The end of a robot's dry side boss has to be closed, and the closure carries the main switch. From the boss's axis and end face, the bore is 20 mm with a lead-in that opens to 20.8 mm over the last 1 mm, the outside 23 mm, and two pilot holes for 2.2 mm thread-forming screws lie opposite each other at radius 13.4 mm. The switch is an M12 × 0.75 push button that wants a 12.2 mm hole and a panel of at most 6 mm; its gasket seals on the outer face under a 14 mm head, and its nut, 14 mm across flats, tightens from inside. A finger presses with 3 N, the water is up to 1 m deep, and the cap must come off for motor service; two are needed a year.

Two leak paths have to be closed: round the switch and round the cap. The switch brings its own gasket, so the outer face must be flat and smooth. The cap is printed in resin on that face.

- A plug 19.8 mm across and 4 mm deep enters the 20 mm bore. Its groove, 2 mm wide with a 17.6 mm root, takes a 17.5 × 1.5 mm O-ring. The gap is 1.2 mm, so the ring is squeezed 20 %. It seals on the bore and does not depend on how hard the screws are tightened.
- A 2 mm panel covers the boss's end. Plug and panel together are 6 mm, the most that the switch takes.
- Between the 12.2 mm hole and the groove's root 2.7 mm of wall remains.
- Two ears carry countersunk 2.4 mm holes outside the seal, so the screws open no way for water. At 1 m the water presses the cap inward with 0.01 × 314 = 3 N, and the screws only keep it in place.

The part in build123d (millimetres):

```python
"""Switch cap."""

from build123d import *

BOSS_D = 23
CAP_BORE = 20
CAP_DEPTH = 4
CAP_PANEL = 2
EAR_AT = 13.4
EAR_ANGLE = 65
EAR_D = 6
COVER_CLEAR = 2.4
COVER_HEAD = 4.6
GLAND = 1.2
FIT = 0.1  # radial play of the plug in the bore


def turned(points):
    """A half section (r, z) revolved about Z."""
    with BuildPart() as part:
        with BuildSketch(Plane.XZ):
            with BuildLine():
                Polyline(points, close=True)
            make_face()
        revolve(axis=Axis.Z)
    return part.part


def ears():
    with BuildSketch() as outline:
        with PolarLocations(EAR_AT - 2, 2, EAR_ANGLE):
            SlotCenterToCenter(4, EAR_D)
    return outline.sketch


r, root, groove = CAP_BORE / 2 - FIT, CAP_BORE / 2 - GLAND, -CAP_DEPTH / 2
with BuildPart() as cap:
    add(turned([(0, -CAP_DEPTH), (r - 0.3, -CAP_DEPTH), (r, 0.3 - CAP_DEPTH), (r, groove - 1), (root, groove - 1), (root, groove + 1), (r, groove + 1), (r, 0),
                (BOSS_D / 2, 0), (BOSS_D / 2, CAP_PANEL), (0, CAP_PANEL)]))
    extrude(ears(), CAP_PANEL)
    with Locations((0, 0, CAP_PANEL)):
        Hole(6.1)  # 12.2 panel hole of an M12 push button
        with PolarLocations(EAR_AT, 2, EAR_ANGLE):
            CounterSinkHole(COVER_CLEAR / 2, COVER_HEAD / 2, CAP_PANEL, 90)

result = cap.part
```
